- Spacer under a safety laser scanner at each rear corner of a hospital robot.
- Datum: the scanner's centre, on the steel plate below; x and y along the scanner's sides.
- Scanner: 80 x 80 mm base, 0.5 kg, four M4 threads at 60 x 40 mm, screwed from under the plate. The plate has 4.5 mm holes to match.
- A caster bolt's button head stands on the plate under the scanner: 14 mm across, 4.4 mm high, centred at y 29.7 and x -8.5 on the left of the robot, x +8.5 on the right.
- The scan plane is 67 mm above the scanner's base. It must lie 68 to 77 mm above the plate, to pass between deck and rack.
- Indoors, damp cleaning.
- 300 a year, both hands together.

Two heights settle this piece. It must lift the scanner over a 4.4 mm bolt head, and the scan plane must end up 68 to 77 mm above the plate. A 5 mm sheet clears the head by 0.6 mm and puts the plane at 72 mm, near the middle of its window.

The outline is 76 x 56 mm, inside the scanner's base and round all four screws. The bolt head would still lie under one long edge, so a notch 38 mm wide and 10 mm deep is cut there. The head sits 8.5 mm off centre, to opposite sides on left and right. A centred notch leaves 3.5 mm beside it either way, so one piece serves both corners.

The screw holes are 5.5 mm: the plate's tighter holes place the scanner, and the pad never fights them. Laser-cut 5052 aluminium needs no coating here.

The model, in build123d:

```python
"""Scanner pad. Lifts a rear scanner over the head of a caster bolt."""

from build123d import *

SIDES = (1, -1)
SCANNER_HOLES = (60, 40)
SCANNER_PAD = (76, 56, 5)
HIGH = (Align.CENTER, Align.CENTER, Align.MAX)


def grid(dx, dy, x=0, y=0):
    """The four corners of a hole pattern."""
    return [(x + i * dx / 2, y + j * dy / 2) for i in SIDES for j in SIDES]


def bore(places, d, depth=None):
    """Holes in the piece that is being built: down from each place, or through a wall there."""
    with Locations(*places):
        Cylinder(d / 2, depth or 24, align=HIGH if depth else Align.CENTER, mode=Mode.SUBTRACT)


CLEAR = {3: 3.4, 4: 4.5, 5: 5.5, 6: 6.6, 8: 9}  # ISO 273 medium


def at_height(points, z):
    return [Pos(x, y, z) for x, y in points]


with BuildPart() as pad:
    with BuildSketch():
        RectangleRounded(*SCANNER_PAD[:2], 8)
        with Locations((0, SCANNER_PAD[1] / 2)):
            RectangleRounded(38, 20, 4, mode=Mode.SUBTRACT)
    extrude(amount=SCANNER_PAD[2])
    bore(at_height(grid(*SCANNER_HOLES), 0), CLEAR[5])

result = pad.part
```
